A tool carrier turns on a Ø20 shaft in two 6004 ball bearings. The outer rings are held 14 mm apart by a ring of Ø37 bore. You design the piece that keeps the inner rings apart on the shaft.

Take the lower bearing's top face as datum; the upper bearing starts at 14 mm. The inner rings are Ø27 outside. One M16 × 1.5 nut draws the whole stack together, and your piece passes that force on. It turns with the shaft, inside the still outer ring. If its length differs from the outer ring's, the bearings are squeezed sideways and run stiffly. The space is closed and greased. Make one a year.

Length is what counts here: 14 mm, faced square and matched to the ring between the outer races, so that the nut clamps the inner rings without loading the balls.

The bore is 20.2 mm. It slips over the shaft and leaves the centring to the bearings. Outside it is Ø26, just under the Ø27 inner rings, so it pushes only on them and keeps 5.5 mm clear of the still ring around it.

Chamfers of 0.3 mm keep burrs off the faces and leave about 167 mm² of seat at each end, as much as the stress area of an M16 × 1.5 thread. In C45 that will not creep shorter under the nut. It is turned from bar, parted off and faced, and needs no coating in a closed, greased place.

CAD program (CadQuery, mm):

```python
"""Inner spacer."""

import cadquery as cq

SLIP = 0.2  # play of the bore over the shaft, on the diameter
BALL_BORE = 20
BALL_GAP = 14
SHAFT_SHOULDER = 26


def ring(bore, d, length, edge=0.3):
    return (
        cq.Workplane("XY")
        .circle(d / 2)
        .circle(bore / 2)
        .extrude(length)
        .faces("<Z or >Z")
        .edges()
        .chamfer(edge)
    )


result = ring(BALL_BORE + SLIP, SHAFT_SHOULDER, BALL_GAP)
```
